Two 254 mm wheels carry one end of a pump cart and turn freely on a common axle, which is yours to design. All positions are from the cart's middle.

The axle passes through 16.5 mm holes in two frame tubes, which lie from 213 to 245 mm out on each side. The wheels have plain bores for a 16 mm axle, are 48 mm wide and are centred 304 mm out. Spacers that already exist fill the gap between tube and wheel, up to 279.5 mm. Outside each wheel goes a 3 mm washer, and the wheel needs 0.5 mm of play on that side. Nothing may stick out beyond 345 mm.

In the worst case the loaded cart's whole weight, 1,600 N, comes onto one wheel. Floors are wet at times, and wheels get changed on site with hand tools. Volume: 200 a year.

The load settles the material. With 1,600 N acting 59 mm outside the tube's face, the axle sees 94 N·m. A 16 mm bar has a section modulus of 402 mm³, so the stress is 235 MPa. C45 carries that without bending for good. A 12 mm bar would see 557 MPa and would not.

The axle is a plain bar, 674 mm long, turned at both ends and zinc-plated against wet floors. It needs no shoulders, because the spacers locate the wheels from inside.

Outside, each wheel is held by a standard size 12 retaining clip, which comes off with a screwdriver. Its groove is 12 mm in diameter and 1.35 mm wide, and starts 331.5 mm from the middle: the wheel's outer face at 328, plus 0.5 play and the 3 mm washer. The groove lies outboard of the wheel, where the bar carries no bending. Another 4 mm of bar beyond it backs up the clip. Chamfers of 1 mm help the axle through tubes and wheels.

CAD program (CadQuery, mm):

```python
"""Axle."""

import cadquery as cq

WHEEL_W = 48
WHEEL_Y = 304
AXLE_D = 16
AXLE_L = 674
AXLE_WASHER_T, WHEEL_PLAY = 3, 0.5
CLIP_Y, CLIP_GROOVE_D, CLIP_GROOVE_W = WHEEL_Y + WHEEL_W / 2 + WHEEL_PLAY + AXLE_WASHER_T, 12, 1.35  # DIN 6799 size 12

groove = (
    cq.Workplane("XY", origin=(0, 0, CLIP_Y))
    .circle(AXLE_D)
    .circle(CLIP_GROOVE_D / 2)
    .extrude(CLIP_GROOVE_W)
)

result = (
    cq.Workplane("XY")
    .cylinder(AXLE_L, AXLE_D / 2)
    .edges("%CIRCLE")
    .chamfer(1)
    .cut(groove)
    .cut(groove.mirror("XY"))
)
```
